A reception robot's white shoulder pod is made in two halves, front and back. A dark red cap covers its top, the seam and the one screw that joins the halves.

Datum: the shoulder's pitch axis where it leaves the chest; x outward, y rearward, z up.

- Pod skin: top at z 60, 62, 58 and 45 for x 20, 42, 66 and 90; widest near z -11, from y -68 to 60 at x 42.
- The seat is sunk 0.8 mm into that skin. Seen from the front, its border lies 0.3 mm outside a curve through (8, -4), (25, 0), (48, 1) and (74, -6), and straight lines from its ends to (-2, 110) and (153, 88). That holds at the halves' seam, y = 0; toward front and back the border opens by 0.7 degrees, to about 1 mm outside at the lower edge.
- Screw well to hide: x 22, z 42, at the back.
- The chest's side is the plane x = 0; the pod turns past it.
- A guest may lean on it with 100 N.
- Glossy dark red, without paint. 400 a year.

The cap has to carry a leaning guest and keep its gloss without paint, so I mould it in tinted polycarbonate, which is tough and coloured right through.

It follows the pod's skin as a smooth dome standing 3 mm proud. Its underside goes 0.7 mm below the skin, which leaves 0.1 mm for glue in the 0.8 mm seat. That makes the wall 3.7 mm, and the seat's border hides the glue line.

The lower edge runs about 10 mm above the pod's widest line, and both end edges spread upward. So the cap drops straight on from above, over both halves at once. Bonded to both, it also ties them together across the seam. The cap needs no clip or screw, but anyone who wants to open the pod must first break the bond.

The model, in FreeCAD:

```python
"""Left pod cap."""

import math
import FreeCAD as App
import Part
from FreeCAD import Vector

RECESS = 0.8  # depth of panel lines and of the caps' seats
BOND = 0.1  # glue line
DEEP = 170  # beyond the shell's crown
POD_ROWS = [(0, -78, 53, -59, 56, 2.1, 0), (20, -82, 60, -65, 60, 2.1, 0), (42, -84, 62, -68, 60, 2.1, 0), (66, -84, 58, -65, 56, 2.1, 0), (90, -80, 45, -57, 49, 2.1, 0), (112, -72, 23, -45, 40, 2.1, 0)]
POD_CAP_PROUD = 3
POD_CAP_EDGE = [(8, -4), (25, 0), (48, 1), (74, -6)]
POD_CAP_SIDES = [(153, 88), (153, 110), (-2, 110)]


def closed_spline(points, ends):
    """A closed cubic through points at even parameters, with the given tangents at the first and the last point."""
    last = len(points) - 1
    slopes = [ends[0]] + [(points[k + 1] - points[k - 1]) * 0.5 for k in range(1, last)] + [ends[1]]
    for _ in range(40):  # settles on a continuous curvature at the points between
        for k in range(1, last):
            slopes[k] = ((points[k + 1] - points[k - 1]) * 3 - slopes[k - 1] - slopes[k + 1]) * 0.25
    poles = [points[0] - slopes[0] * (1 / 3), points[0] + slopes[0] * (1 / 3)]
    for k in range(1, last):
        bend = (points[k + 1] - points[k]) * 6 - slopes[k] * 4 - slopes[k + 1] * 2
        poles.append(points[k] - bend * (1 / 6))
    poles += [points[last] - slopes[last] * (1 / 3), points[last] + slopes[last] * (1 / 3)]
    mults = [2] + [1] * (last - 1) + [2, 2]
    knots = [float(k) for k in range(last + 2)]
    curve = Part.BSplineCurve()
    curve.buildFromPolesMultsKnots(poles, mults, knots, True, 3)
    return curve


def section(x, y0, y1, z0, z1, n, mid):
    """The closed outline across X at x: y0 to y1 wide at mid, z0 to z1 high. n: 2 is an ellipse, 3 is full."""
    y, half, points = (y0 + y1) / 2, (y1 - y0) / 2, []
    for way, high in ((1, z1 - mid), (-1, z0 - mid)):
        turns = [k * math.pi / 400 for k in range(401)]
        fine = [Vector(x, y + way * half * math.copysign(abs(math.cos(t)) ** (2 / n), math.cos(t)), mid + high * abs(math.sin(t)) ** (2 / n)) for t in turns]
        run = [0]
        for a, b in zip(fine, fine[1:]):
            run.append(run[-1] + (b - a).Length)
        for k in range(12):
            s = run[-1] * k / 12
            i = sum(r <= s for r in run) - 1
            points.append(fine[i] + (fine[i + 1] - fine[i]) * ((s - run[i]) / (run[i + 1] - run[i])))
    ends = [(points[k + 1] - points[k - 1]) * 0.5 for k in (6, 5)]  # it closes square, so that both sides are alike
    return Part.Wire([closed_spline(points[6:] + points[:6], ends).toShape()])


def even(rows):
    """Rows at even steps, on curves that pass through the given ones and never overshoot them."""
    steps = [math.hypot(b[0] - a[0], max(abs(v - u) for u, v in zip(a[1:5], b[1:5]))) for a, b in zip(rows, rows[1:])]
    rates = [[(v - u) / h for u, v in zip(a, b)] for a, b, h in zip(rows, rows[1:], steps)]
    slopes = [rates[0], *([2 * p * q / (p + q) if p * q > 0 else 0 for p, q in zip(a, b)] for a, b in zip(rates, rates[1:])), rates[-1]]
    out, count = [], 2 * len(rows) - 1
    for i in range(count):
        s, k = i * sum(steps) / (count - 1), 0
        while k < len(steps) - 1 and s > steps[k]:
            s, k = s - steps[k], k + 1
        t, h = s / steps[k], steps[k]
        out.append([(1 + 2 * t) * (1 - t) ** 2 * a + t * (1 - t) ** 2 * h * p + t * t * (3 - 2 * t) * b + t * t * (t - 1) * h * q for a, b, p, q in zip(rows[k], rows[k + 1], slopes[k], slopes[k + 1])])
    return out


def body(rows, wall, past=0.3):
    """A smooth solid through rows, wall under their skin. It runs past each open end."""
    near = [(rows[max(k - 1, 0)], rows[min(k + 1, len(rows) - 1)]) for k in range(len(rows))]
    rows = [(r[0], *(r[i] + wall * math.hypot(1, (b[i] - a[i]) / (b[0] - a[0])) * (1 if i % 2 else -1) for i in range(1, 5)), *r[5:]) for r, (a, b) in zip(rows, near)]
    rows[0] = (rows[0][0] - past, *rows[0][1:])
    rows[-1] = (rows[-1][0] + past, *rows[-1][1:])
    return Part.makeLoft([section(*r) for r in even(rows)], True, False, False, 8)


def pod_body(wall):
    # the rows' widths stand along Z and their heights along Y
    return body(POD_ROWS, wall).mirror(Vector(0, 0, 0), Vector(0, 1, -1))


def pod_cap_outline():
    edge = [Vector(x, -DEEP, z) for x, z in POD_CAP_EDGE]
    sides = [Vector(x, -DEEP, z) for x, z in POD_CAP_SIDES]
    curve = Part.BSplineCurve()
    curve.interpolate(edge)
    corners = [edge[-1], *sides, edge[0]]
    lines = [Part.LineSegment(a, b).toShape() for a, b in zip(corners, corners[1:])]
    return Part.Face(Part.Wire([curve.toShape()] + lines)).extrude(Vector(0, 2 * DEEP, 0))


def make_left_pod_cap():
    cap = pod_body(-POD_CAP_PROUD).common(pod_cap_outline())
    return cap.cut(pod_body(RECESS - BOND))


result = make_left_pod_cap()
Part.show(result)
```
